A 30 mm wide drag chain rolls beside a 50 mm square aluminium beam on a moving carriage. Its fixed run needs a bed 14 mm below the beam's underside, centred 22.5 mm out from the beam's side face. The chain is held by two M4 screws, 16 mm apart across the run, and from them the run extends up to 205 mm forward. A carriage plate begins 261 mm forward of the screws and must not be touched. Chain and leads weigh well under 1 kg. The cabinet is dry, and 60 machines are built a year.

The bed lies below the beam but can only be fixed to its side, which calls for an angle. A stock aluminium 6061 section, 35 × 35 × 4 mm, is sawn 260 mm long and drilled in a jig. No folding or milling is needed.

The upright leg overlaps the beam by 17 mm and is held by three M4 screws, 100 mm apart. The level leg carries the chain; the outer 2.5 mm of its width overhangs, which does no harm at this weight.

The shelf runs from 20 mm behind the chain's screws to 240 mm in front of them. It supports the whole 205 mm run and stops 21 mm short of the carriage plate. The chain's two M4 threads are cut straight into the 4 mm leg.

The model, in build123d:

```python
"""Chain shelf. An angle on the Y beam's side, under the Y chain's fixed run. Forward is -Y; the beam's side face is x = 164, its underside z = 79, and the chain's screws stand at y = -50."""

from build123d import *

UP = (0, 0, 1)
DOWN = (0, 0, -1)
RIGHT = (1, 0, 0)
LOW = (Align.CENTER, Align.CENTER, Align.MIN)
BOTH = (-1, 1)
CLEAR = {3: 3.4, 4: 4.5, 5: 5.5, 6: 6.6, 8: 9, 16: 17.5}
Y_TRAVEL = (-200, 150)
RAIL_15 = dict(w=15, h=15, screw=4, hole=4.5, head=7.5, sink=5.3, top=28, gap=4.3, block_w=34, block_l=61, steel_l=39, pitch=(26, 26), deep=5)
REBATE = 1
X_BEAM = 40
SADDLE_T = 12
SADDLE_Z = X_BEAM - REBATE + RAIL_15["top"]
Y_BEAM = 50
Y_BEAM_X = 139
Y_BEAM_Z = SADDLE_Z + SADDLE_T
CHAIN_PITCH = 16
Y_CHAIN_X, Y_CHAIN_Z, Y_CHAIN_END = Y_BEAM_X + Y_BEAM / 2 + 22.5, 65, -25  # the chain's middle beside the Y beam, its bed, and the y of its moving end when the Y slide stands at 0
Y_CHAIN_Y = sum(Y_TRAVEL) / 2 + Y_CHAIN_END
ANGLE = 35
ANGLE_T = 4
CHAIN_SHELF_Y = (-290, -30)
CHAIN_SHELF_SCREWS = [(y, Y_BEAM_Z + 9) for y in (-270, -170, -70)]


def at(point, way=UP):
    return Plane(point, z_dir=way).location


def on_x(x, points):
    return [(x, y, z) for y, z in points]


def block(xs, ys, zs, mode=Mode.ADD):
    with Locations((xs[0], ys[0], zs[0])):
        Box(xs[1] - xs[0], ys[1] - ys[0], zs[1] - zs[0], align=Align.MIN, mode=mode)


def boss(points, way, d, length, mode=Mode.ADD):
    with Locations(*[at(p, way) for p in points]):
        Cylinder(d / 2, length, align=LOW, mode=mode)


def drill(points, way, d, depth):
    boss(points, way, d, depth, Mode.SUBTRACT)


CHAIN_ENDS = [s * CHAIN_PITCH / 2 for s in BOTH]  # two screws hold each end
SHELF_X, SHELF_THREADS = Y_BEAM_X + Y_BEAM / 2, [(Y_CHAIN_X + end, Y_CHAIN_Y, Y_CHAIN_Z) for end in CHAIN_ENDS]

with BuildPart() as shelf:
    block((SHELF_X, SHELF_X + ANGLE), CHAIN_SHELF_Y, (Y_CHAIN_Z - ANGLE_T, Y_CHAIN_Z))
    block((SHELF_X, SHELF_X + ANGLE_T), CHAIN_SHELF_Y, (Y_CHAIN_Z - ANGLE_T, Y_CHAIN_Z - ANGLE_T + ANGLE))
    drill(on_x(SHELF_X, CHAIN_SHELF_SCREWS), RIGHT, CLEAR[4], ANGLE_T)
    drill(SHELF_THREADS, DOWN, 4, ANGLE_T)

result = shelf.part
```
